Under the two seats of a small truck cab lies a bay with electronic units. This part is the bench over it. Datum: the bench's front face at the steel floor, mid-width; x rearward, z up.

- Cab sides: inner faces 1704.7 mm apart.
- Seat lid: rests on the bench at z 320, from x 20 to 430, 1570 wide, and brings 2000 N from two people.
- Two 50.8 mm square props stand under the bench at x 365, 370 either side of the middle.
- Roof posts, 50.8 mm square, stand on it at x 480, 827 either side.
- A 6 mm cable rises into the right post through a grommet for a 20 mm hole.
- The units take up x 110 to 270 and 295 either side, and must be reached and lifted out from above. They are watertight (IP67), and the shelf under them has drain holes.
- The bench may reach back to x 530.
- Boots and wash water; 60 a year.

Front, top and rear edge come from one blank of 2.66 mm S235, laser-cut and folded three-sided, so there is no seam along the front's upper edge, where boots and water strike. It spans the full 1704.7 mm and is welded to the cab sides at its ends and to the floor along its foot.

The front face runs down to the floor. The lid's front edge stands only 20 mm behind the bend, so its load goes almost straight down that face. At the back, x 513, a 35 mm flange stiffens the edge next to the roof posts. The props carry the top in between.

The hatch is 260 x 600 mm with 20 mm corners. It clears the units by at least 45 mm front and rear and by 5 mm at each side, and the lid covers it completely. A single 20 mm hole at the right post passes the cable; the left post needs none.

CAD program (CadQuery, mm):

```python
"""Seat box, in the truck's coordinates: the brief's datum lies at x -425, y 0, z 629.66."""

import cadquery as cq

SHEET = 2.66
BEND_R = 3.5
LEAD_HOLE = 20
SQUARE_BOX = (50.8, 50.8, 3)
RAIL_Z = 627
CAB_Y = 855
CAB_IN = CAB_Y - SHEET
FLOOR_TOP = RAIL_Z + SHEET
SEAT_BOX_X = (-425, 88)
SEAT_BOX_Z = 950
REAR_POST_X = 55

REAR_POST_Y = CAB_IN - SQUARE_BOX[1] / 2

front, rear = SEAT_BOX_X
outer_r = BEND_R + SHEET

# bent sheet: front panel, top and rear lip
box = (
    cq.Workplane("XZ")
    .moveTo(front, FLOOR_TOP)
    .lineTo(front, SEAT_BOX_Z - outer_r)
    .tangentArcPoint((front + outer_r, SEAT_BOX_Z), relative=False)
    .lineTo(rear - outer_r, SEAT_BOX_Z)
    .tangentArcPoint((rear, SEAT_BOX_Z - outer_r), relative=False)
    .lineTo(rear, SEAT_BOX_Z - 35)
    .lineTo(rear - SHEET, SEAT_BOX_Z - 35)
    .lineTo(rear - SHEET, SEAT_BOX_Z - outer_r)
    .tangentArcPoint((rear - outer_r, SEAT_BOX_Z - SHEET), relative=False)
    .lineTo(front + outer_r, SEAT_BOX_Z - SHEET)
    .tangentArcPoint((front + SHEET, SEAT_BOX_Z - outer_r), relative=False)
    .lineTo(front + SHEET, FLOOR_TOP)
    .close()
    .extrude(CAB_IN, both=True)
)

# hatch over the electronic units
hatch = (
    cq.Workplane("XY", origin=((-370 - 110) / 2, 0, SEAT_BOX_Z - 10))
    .rect(370 - 110, 2 * 300)
    .extrude(20)
    .edges("|Z")
    .fillet(20)
)

lead_hole = (
    cq.Workplane("XY", origin=(REAR_POST_X, REAR_POST_Y, SEAT_BOX_Z - 10))
    .circle(LEAD_HOLE / 2)
    .extrude(20)
)

result = box.cut(hatch).cut(lead_hole)
```
